The rotor shaft of a servo motor turns at 7000 rpm, gives 2.8 Nm at its peak and bears 275 N sideways at the middle of its output end; 6,000 are needed a year. Measured from the mounting face, with plus to the rear, it carries: a 9 j6 output end to -19.7, with a 3 x 3 x 14 key flush with the tip and an M3 centre thread; a 12 mm bearing at 8.5 to 16.5, clipped in front; bonded rotor cores of 13 mm bore at 34 to 84.8, on a 14 mm key centred at 59.4; a slip-fitted brake hub of 10 mm bore at 130.75 to 138.75, on a 6 mm key with a clip behind; an 8 mm bearing at 148.5 to 155.5; and an encoder socket of 6 mm bore with a flat, at 163.5 to 170, drawn up by an M3 screw. The brake's bore round it, from 103 to 130, is 13.2 mm, and the encoder must be clocked to the rotor.

C45 bar is turned, milled, then ground between centres, so that both journals and the output end run true to each other.

A 15 mm collar lies between front bearing and cores and gives each a shoulder. Behind it every diameter steps down, so cores, hub, bearing and encoder all slide on from the rear. The 11.8 mm neck runs 0.7 mm clear inside the brake and ends in the hub's shoulder.

The journals are k5, which grips the turning inner rings. The core seat is 0.02 mm under its bore, for the bonding compound.

All three keyways and the encoder's flat lie on one side. They can be milled in one clamping, and they clock the encoder to the rotor.

Bending peaks at the root of the 9 mm end: 275 × 9.85 / 71.6 = 38 MPa. Shear at peak torque is at most 38 MPa, in the keyed section, taken as 7.2 mm round. C45 carries that without hardening.

CAD program (CadQuery, mm):

```python
"""Shaft. Drawn with its keyways and the encoder's flat toward +x, and z = 0 at the shoulder that lies in the mounting face."""

from math import radians, tan
import cadquery as cq

FLANGE_T = 9.0
HOUSING_L = 95.0
BRAKE_HOUSING_AT = FLANGE_T + HOUSING_L
BOND_PLAY = 0.02  # in a seat that is bonded with retaining compound for 200 C
EDGE_BREAK = 0.3
FRONT_BEARING, REAR_BEARING = (12.0, 28.0, 8.0), (8.0, 22.0, 7.0)  # bore, outside, width
FRONT_BEARING_AT, REAR_BEARING_AT = 8.5, 148.5
FRONT_BEARING_END = FRONT_BEARING_AT + FRONT_BEARING[2]
SHAFT_CLIP_GROOVE_D = 11.5
SHAFT_CLIP_GROOVE_W = 1.1
HUB_CLIP_GROOVE_D = 9.6
STACK_AT = 34.0
ROWS = 2
ROW_L = 25.4
CORE_BORE = 13.0
CORE_KEY_L = 14.0
SHAFT_D = 9.0
SHAFT_OUT = 19.7
SHAFT_CHAMFER = 0.5
KEY_W = 3.0
KEY_L = 14.0
KEYWAY_DEPTH = 1.8
KEY_FIT = 0.02
END_THREAD, END_DRILL, END_SINK_D = 9.0, 11.5, 4.1
COLLAR_D, NECK_D, HUB_BORE, HUB_PLAY, JOURNAL_FIT = 15.0, 11.8, 10.0, 0.02, 0.005  # journals k5
STUB_D, STUB_PLAY, STUB_AT, STUB_FLAT, STUB_FLAT_AT, SHAFT_END = 6.0, 0.02, 157.0, 2.6, 162.5, 170.0
BRAKE_SEAT_Z = -1.0
BRAKE_BODY_L = 23.0
AIR_GAP = 0.15
ARMATURE_T = 3.8
HUB_L = 8.0
HUB_KEY_L = 6.0
KEYWAY_PLAY = 0.1
HUB_GAP = 0.8  # the gap to the armature outlasts heat and end play
BRAKE_AT = BRAKE_HOUSING_AT + BRAKE_SEAT_Z
POLE_AT = BRAKE_AT + BRAKE_BODY_L
ARMATURE_AT = POLE_AT + AIR_GAP
DISC_AT = ARMATURE_AT + ARMATURE_T
HUB_AT = DISC_AT + HUB_GAP
HUB_END = HUB_AT + HUB_L


def turned(points):
    """A closed outline of (r, z) points, revolved about the z axis."""
    return cq.Workplane("XZ").polyline(points).close().revolve(360, (0, 0, 0), (0, 1, 0))


def tapped_hole(d, core, thread, drill, sink_d):
    """A blind hole below z = 0: the 60 degree sink, the thread at its major diameter, then the tap drill and its point."""
    sink = (sink_d - d) / 2 / tan(radians(30))
    return turned([(0, 0), (sink_d / 2, 0), (d / 2, -sink), (d / 2, -thread), (core / 2, -thread), (core / 2, -drill),
                   (0, -drill - 0.3 * core)])


M3_END_HOLE = tapped_hole(3, 2.5, END_THREAD, END_DRILL, END_SINK_D)
SHAFT_STEPS = [(SHAFT_D, 0), (FRONT_BEARING[0] + JOURNAL_FIT, FRONT_BEARING_END), (COLLAR_D, STACK_AT),
               (CORE_BORE - BOND_PLAY, STACK_AT + ROWS * ROW_L + 1), (NECK_D, HUB_AT), (HUB_BORE - HUB_PLAY, REAR_BEARING_AT),
               (REAR_BEARING[0] + JOURNAL_FIT, STUB_AT), (STUB_D - STUB_PLAY, SHAFT_END)]  # diameter, station where it ends
CLIP_GROOVES = [(SHAFT_CLIP_GROOVE_D, FRONT_BEARING_AT - SHAFT_CLIP_GROOVE_W), (HUB_CLIP_GROOVE_D, HUB_END)]  # diameter, station
HUB_KEY_AT, CORE_KEY_AT = HUB_AT + HUB_L / 2, STACK_AT + ROW_L
KEYWAYS = [(CORE_BORE, CORE_KEY_AT, CORE_KEY_L + KEYWAY_PLAY), (HUB_BORE, HUB_KEY_AT, HUB_KEY_L + KEYWAY_PLAY)]  # seat, middle, length


def shaft_line():
    """The shaft's line from tip to tail, with a lead-in wherever something is pushed on."""
    line, start = [], -SHAFT_OUT
    for d, end in SHAFT_STEPS:
        r, c = d / 2, SHAFT_CHAMFER if d == SHAFT_D else EDGE_BREAK
        line += [(r - c, start), (r, start + c), (r, end)] if end < STACK_AT else [(r, start), (r, end - c), (r - c, end)]
        start = end
    return line


width = KEY_W - KEY_FIT
shaft = turned([(0, -SHAFT_OUT), *shaft_line(), (0, SHAFT_END)])
for d, z in CLIP_GROOVES:
    shaft = shaft.cut(cq.Workplane("XY", origin=(0, 0, z)).circle(COLLAR_D / 2).circle(d / 2).extrude(SHAFT_CLIP_GROOVE_W))

shaft = shaft.cut(M3_END_HOLE.rotate((0, 0, 0), (1, 0, 0), 180).translate((0, 0, -SHAFT_OUT)))
shaft = shaft.cut(M3_END_HOLE.translate((0, 0, SHAFT_END)))

shaft = shaft.cut(
    cq.Workplane("YZ", origin=(SHAFT_D / 2 - KEYWAY_DEPTH, 0, -SHAFT_OUT))
    .slot2D(2 * KEY_L + width, width, 90)
    .extrude(KEY_W)
)
for seat, z, length in KEYWAYS:
    shaft = shaft.cut(
        cq.Workplane("YZ", origin=(seat / 2 - KEYWAY_DEPTH, 0, z))
        .slot2D(length, width, 90)
        .extrude(KEY_W)
    )

shaft = shaft.cut(
    cq.Workplane("XY", origin=(STUB_FLAT, 0, STUB_FLAT_AT))
    .box(STUB_D, STUB_D, SHAFT_END - STUB_FLAT_AT, centered=(False, True, False))
)

result = shaft
```
